- Splash guard on the front of a mop wringer: it turns the water that jets forward from the basket down into the bucket.
- Datum: x from the basket's middle, y rearward from it, z from the feet.
- It sits between two legs whose faces are 100.2 mm from the middle at z 39 and 99.5 mm at z 122. Their front edges are at y −80.
- A rail above has its underside at z 123.5.
- The basket's front wall has drain slots from z 38 to 102. Its outside leans from y −59 at z 73 to y −61 at z 106.
- Each leg has two windows, 4 mm in y by 12.5 mm in z, centred at y −63.2 and z 67 and 100.
- Loads: water jets and knocks from mops.
- Detergent and water to 40 °C; 30,000 a year, fitted from the front without tools.

The windows in the legs invite a snap fit, so I make the panel a single polypropylene moulding with four hooks. It is 2.5 mm thick and covers z 39 to 122.5, the whole height of the slots apart from their lowest millimetre. Its ends follow the lean of the legs with 0.25 mm of clearance.

Each hook is 12 mm wide and 2 mm thick, thin enough to bend inward as it passes the leg. Its barb reaches 0.8 mm into the window. The hooks run on past their barbs until they almost touch the basket's wall, so a knock from the front is stopped by the basket and does not push the panel in.

A lip 6 mm deep along the back of each long edge stiffens the 200 mm span. The front stands 3.5 mm behind the legs' edges.

The part in CadQuery (millimetres):

```python
"""Panel. Lies on its back: X is the product's x, Y its z, and Z points forward from the plate's back, which is at the product's y -74."""

import math
import cadquery as cq

DRAFT = 1
FIT = 0.25  # a side, between mouldings that stand still
HALF = 100  # middle to the inner face of a housing (a leg with the wall above it), at SHAFT_Z, the height of the wringer's shaft
WALL_DRAFT = 0.5  # the inner faces lean outward above the rails and below them
FRONT = -80
RIB = 1.4
BASKET_HALF = 54.5
BASKET_WALL = 3.2
BASKET_DRAFT = 3
FLOOR_Z = 50
RAIL_Z = 130
PANEL_Y, PANEL_T, PANEL_Z, PANEL_LIP = FRONT + 3.5, 2.5, (39, 122.5), 6
HOOK_Z, HOOK_W, HOOK_T, CATCH, BARB, BARB_L = (67, 100), 12, 2, 9, 0.8, 3.5  # the panel's snap hooks
SHAFT_Z = 195.5


def slope(angle):
    return math.tan(math.radians(angle))


def mouth_x(z):
    """How far a housing's inner face lies beyond HALF, above the rails and inside the basket."""
    return (z - SHAFT_Z) * slope(WALL_DRAFT)


def leg_x(z):
    """The same below the rails, outside the basket."""
    return mouth_x(2 * RAIL_Z - z)


def basket_y(z):
    """The inside of the basket's front and rear walls."""
    return BASKET_HALF + (z - FLOOR_Z) * slope(BASKET_DRAFT)


def panel_x(z):
    """The panel's ends follow the legs."""
    return HALF + leg_x(z) - FIT


low, high = PANEL_Z
panel = (
    cq.Workplane("XY")
    .polyline([(-panel_x(low), low), (panel_x(low), low), (panel_x(high), high), (-panel_x(high), high)])
    .close()
    .extrude(PANEL_T, taper=DRAFT)
    .faces(">Z")
    .edges("|X")
    .fillet(1)
)

# stiffening lips along both edges
lips = (
    cq.Workplane("XY")
    .pushPoints([(0, low + 1 + RIB / 2), (0, high - 4 - RIB / 2)])
    .rect(2 * (HALF - 2), RIB)
    .extrude(-PANEL_LIP, taper=DRAFT)
)
panel = panel.union(lips)

# hooks that butt on the basket's wall and snap into the housings
for z in HOOK_Z:
    x, reach = panel_x(z + HOOK_W / 2), -PANEL_Y - PANEL_T - basket_y(z + HOOK_W / 2) - BASKET_WALL - FIT
    drafted = cq.Workplane("XY", origin=(0, z, 0)).rect(2 * (HALF + 2), HOOK_W).extrude(-reach, taper=DRAFT)
    hooks = (
        cq.Workplane("XZ", origin=(0, z, 0))
        .polyline([
            (x - HOOK_T, 0), (x - HOOK_T + 0.3, -reach), (x - 0.3, -reach), (x - 0.1, -CATCH - BARB_L),
            (x + FIT + BARB, -CATCH - 0.6), (x + FIT + BARB, -CATCH), (x + 0.1, -CATCH), (x, 0),
        ])
        .close()
        .extrude(HOOK_W / 2, both=True)
        .mirror("YZ", union=True)
        .intersect(drafted)
    )
    panel = panel.union(hooks)

result = panel
```
